Sheets of this shape are stacked 100 mm long to make the iron core of a servo motor. About 300,000 are needed a year.

- Outside, the core is bonded into a 95 mm tube bore.
- Inside, a rotor 52.8 mm over its banding turns at 3,000 rpm; the eight-pole field alternates at 200 Hz.
- Twelve coils are wound in place, one round each tooth. Each has 25 turns of two 0.8 mm wires, and neighbouring coils share a slot with 0.5 mm insulation round and between them.
- A tooth carries up to 1.1 mWb, and the ring behind the teeth 0.63 mWb.
- The sheets must line up by eye and by fixture.

At 200 Hz the core must be thin, insulated electrical steel: M400-50A, 0.5 mm. The quantity pays for a progressive die, which punches slots and bore and blanks the ring.

Teeth 7.5 mm wide carry 1.1 mWb / (7.5 × 100 mm²) = 1.47 T, below hard saturation. Their sides are parallel, so the flux density stays even along them. The ring behind the slots is about 5 mm, near 1.3 T.

That leaves 148 mm² a slot for 50 mm² of copper, a third, which a hand winder can fill. The 2.6 mm mouth lets the wires in while the tooth tips still spread the flux. Slot floors have 1 mm corners.

The 54 mm bore gives the rotor 0.6 mm all round. The outside is 94.9 mm for a 0.05 mm glue line. One 3 mm notch, behind a tooth where the iron is deep, lines the sheets up.

The part in build123d (millimetres):

```python
"""Stator lamination."""

import math
from build123d import *

BOND = 0.05  # glue line
TUBE_BORE = 95
SHEET_T = 0.5
STACK_D, STACK_BORE = TUBE_BORE - 2 * BOND, 54
SLOTS, TOOTH_W = 12, 7.5
SLOT_PITCH = 360 / SLOTS
SLOT_TOP, SLOT_FLOOR, SLOT_MOUTH, SLOT_R = 28.8, 42, 2.6, 1
NOTCH_D, NOTCH_ANGLE = 3, 60  # lines the sheets up


def polar(r, angle):
    return r * math.cos(math.radians(angle)), r * math.sin(math.radians(angle))


def slot_flank(along, inset=0):
    """Half the slot's width at a distance from the axis; the teeth have parallel sides."""
    half = math.radians(SLOT_PITCH / 2)
    return along * math.tan(half) - (TOOTH_W / 2 + inset) / math.cos(half)


def slot_outline():
    """One slot along +X, from inside the bore and back: x, y, corner radius."""
    side = [(STACK_BORE / 2 - 1, SLOT_MOUTH / 2, 0), (SLOT_TOP, SLOT_MOUTH / 2, 0), (SLOT_TOP, slot_flank(SLOT_TOP), 0), (SLOT_FLOOR, slot_flank(SLOT_FLOOR), SLOT_R)]
    return [(x, -y, r) for x, y, r in side] + side[::-1]


def slotted_ring(outside, bore):
    with BuildSketch() as slot:
        Polygon(*[(x, y) for x, y, _ in slot_outline()], align=None)
        fillet(slot.vertices().group_by(Axis.X)[-1], SLOT_R)
    with BuildSketch() as ring:
        Circle(outside / 2)
        Circle(bore / 2, mode=Mode.SUBTRACT)
        with PolarLocations(0, SLOTS, SLOT_PITCH / 2):
            add(slot.sketch, mode=Mode.SUBTRACT)
    return ring.sketch


with BuildPart() as lamination:
    extrude(slotted_ring(STACK_D, STACK_BORE), SHEET_T)
    with Locations(polar(STACK_D / 2, NOTCH_ANGLE)):
        Hole(NOTCH_D / 2)

result = lamination.part
```
